- Joins a ball nut to a hollow rod and guides both in a barrel of 100 mm bore.
- Datum: the nut's lower end, heights upward.
- Nut: 80 x 90 mm, with two opposite 8 mm keyways at 17 mm and a grease port at 80 mm, 135 degrees anticlockwise from a keyway, seen from above.
- A ring with an 85 x 1.5 mm thread clamps the nut from below.
- Rod: 80 mm outside, 55 mm bore, seated at 106 mm, with eight M6 threads on a 67.5 mm circle.
- Guide bands: two, 9.7 x 2.5 mm.
- At 44 mm a shoulder must trip an inductive switch and meet a stop sleeve, 87 mm inside and 97 mm outside.
- Loads: 28.7 kN and 105 N m driving; in a crash with full payload 125 kN on the shoulder, of which the rod brings 78 kN and the nut 47 kN; in one without payload the nut brings up to 75 kN, and with it 239 N m.
- Air must pass. Greased; 120 a year.

The shape is a cup, turned from C45. The nut sits in an 80 mm bore against a 16 mm floor, and eight M6 screws go up through that floor into the rod.

Below the shoulder the body is 99 mm wide, close to the barrel for the switch, while two bands do the sliding. Above it the neck must enter the 87 mm sleeve, so it is 86 mm and leaves a 3 mm wall round the nut. That is the weakest section: 125,000 / 746 = 168 MPa beside the grease window, about 60% of C45's yield in bar of this size.

Two reamed 8 mm holes take dowels into the nut's keyways. Each dowel carries 105 / (2 x 0.04) = 1.3 kN in driving and 239 / (2 x 0.04) = 3.0 kN in a crash. That is 59 MPa of shear, which a steel dowel bears easily. The upper band keeps it in.

Two milled grooves, 16 mm wide, lead air under the bands. A 12 mm window in the neck reaches the nut's grease port.

The model, in build123d:

```python
"""Piston. A cup for the ball nut, which two dowels key to it. Its shoulder trips the end switch and then meets the strike ring.
Two grooves lead the air under the guide bands.
Heights count from the piston's lower end, 10 below the nut's."""

from collections import namedtuple
from build123d import *

EDGE = 0.5  # broken edge
LEAD_IN = 1
BALL_NUT_D = 80
BALL_NUT_L = 90
NUT_PORT, NUT_PORT_ANGLE, NIPPLE_SEAT_D = 10, 135, 12  # its grease port lies so far under its top
BARREL_BORE = 100
TUBE_SCREWS = 8
ROD_D = 80
ROD_BORE = 55
ROD_CIRCLE = 67.5
PISTON_D = 99
PISTON_H = 120
PISTON_THREAD = 85
PISTON_SOCKET = 4
NUT_Z = 10
SCREW_SEAT = 6.5
PISTON_SHOULDER = 54
PISTON_NECK_D = 86
AIR_GROOVE_W = 16
AIR_GROOVE_R = 44.5
DOWEL_D = 8
BAND_W, BAND_T, BAND_PLAY, BANDS_Z = 9.7, 2.5, 0.25, (3, 22)  # ISO 10766
Z = Vector(0, 0, 1)
UP = (Align.CENTER, Align.CENTER, Align.MIN)
PISTON_FLOOR = NUT_Z + BALL_NUT_L
CLEARANCE = {5: 5.5, 6: 6.6, 8: 9, 10: 11, 12: 13.5, 14: 15.5, 16: 17.5, 20: 22}
COUNTERBORE = {6: 10.5, 8: 14}
DRILL_POINT = 0.3  # length of a drill's point, in diameters
Drilled = namedtuple("Drilled", "at along d depth blind tap pitch tap_depth seat seat_d ream", defaults=(False, 0, 0, 0, 0, 0, False))


def clear(points, along, size, depth, seat=0):
    """Clearance holes for screws; seat is the depth of a counterbore."""
    return [Drilled(Vector(p), along, CLEARANCE[size], depth, seat=seat, seat_d=COUNTERBORE[size] if seat else 0) for p in points]


def on_circle(d, count, z=0, start=0):
    return [Vector(d / 2, 0, z).rotate(Axis.Z, start + 360 * k / count) for k in range(count)]


def tube_circle(d, z=0):
    """The screws in the rod's end; the first stands half a pitch off the x axis."""
    return on_circle(d, TUBE_SCREWS, z, 180 / TUBE_SCREWS)


def hole_shape(hole):
    r = hole.d / 2
    side = [(r, 0)]
    if hole.tap:
        side = [(hole.tap / 2, 0), (hole.tap / 2, hole.tap_depth), (r, hole.tap_depth)]
    elif hole.seat:
        side = [(hole.seat_d / 2, 0), (hole.seat_d / 2, hole.seat), (r, hole.seat)]
    end = side[:-1] if hole.tap_depth == hole.depth else [*side, (r, hole.depth)]
    with BuildPart() as tool:
        with BuildSketch(Plane.XZ):
            Polygon((0, 0), *end, (0, hole.depth + DRILL_POINT * hole.d * hole.blind), align=None)
        revolve(axis=Axis.Z)
    return Plane(hole.at, z_dir=hole.along).location * tool.part.solid()


def drill(holes):
    add([hole_shape(hole) for hole in holes], mode=Mode.SUBTRACT)


def section(profile):
    """Half the section of a turned piece. Each corner is (diameter, z); a third number chamfers it, or rounds it if negative."""
    with BuildSketch() as half:
        Polygon(*[(corner[0] / 2, corner[1]) for corner in profile], align=None)
        for d, z, size in (corner for corner in profile if len(corner) > 2):
            vertex = half.vertices().sort_by_distance((d / 2, z, 0))[0]
            chamfer(vertex, size) if size > 0 else fillet(vertex, -size)
    return half.sketch


def turned(profile):
    revolve((Plane.XZ * section(profile)).faces(), Axis.Z)


def inward(p):
    return Vector(-p.X, -p.Y, 0).normalized()


ROD_SOCKET_D = ROD_D + 0.04  # the rod is stock of 80 f7, drawn at its nominal size


def groove(d, rise, low, high):
    """The corners of a groove in a turned face; its root lies so much further from the axis."""
    return [(d, low), (d + 2 * rise, low), (d + 2 * rise, high), (d, high)]


def band_groove(z):
    return groove(PISTON_D, (BARREL_BORE - BAND_PLAY - PISTON_D) / 2 - BAND_T, z, z + BAND_W)


PISTON_THREAD_L = NUT_Z - 3
PISTON = [
    (PISTON_THREAD, 0), (PISTON_D, 0, LEAD_IN), *[corner for z in BANDS_Z for corner in band_groove(z)], (PISTON_D, PISTON_SHOULDER, EDGE),
    (PISTON_NECK_D, PISTON_SHOULDER), (PISTON_NECK_D, PISTON_H, LEAD_IN),
    (ROD_SOCKET_D, PISTON_H, EDGE), (ROD_SOCKET_D, PISTON_H - PISTON_SOCKET), (ROD_BORE + 1, PISTON_H - PISTON_SOCKET), (ROD_BORE + 1, PISTON_FLOOR),
    (BALL_NUT_D, PISTON_FLOOR), (BALL_NUT_D, NUT_Z + 1, LEAD_IN), (PISTON_THREAD + 0.5, NUT_Z + 1), (PISTON_THREAD + 0.5, PISTON_THREAD_L),
    (PISTON_THREAD, PISTON_THREAD_L),
]
PISTON_HOLES = clear(tube_circle(ROD_CIRCLE, PISTON_FLOOR), Z, 6, PISTON_H - PISTON_SOCKET - PISTON_FLOOR, seat=SCREW_SEAT)
DOWEL_Z = BANDS_Z[1] + BAND_W / 2  # the upper band covers the dowels
DOWEL_HOLES = [Drilled(p, inward(p), DOWEL_D, (PISTON_D - BALL_NUT_D) / 2 + EDGE, ream=True) for p in on_circle(PISTON_D, 2, DOWEL_Z)]
NIPPLE_WINDOW = [Drilled(p, inward(p), NIPPLE_SEAT_D, (PISTON_NECK_D - BALL_NUT_D) / 2 + 1)
                 for p in on_circle(PISTON_NECK_D, 1, PISTON_FLOOR - NUT_PORT, NUT_PORT_ANGLE)]

with BuildPart() as piston:
    turned(PISTON)
    with Locations(*[(0, s * PISTON_D / 2) for s in (1, -1)]):
        Box(AIR_GROOVE_W, PISTON_D - 2 * AIR_GROOVE_R, PISTON_H, align=UP, mode=Mode.SUBTRACT)
    drill([*PISTON_HOLES, *DOWEL_HOLES, *NIPPLE_WINDOW])

result = piston.part
```
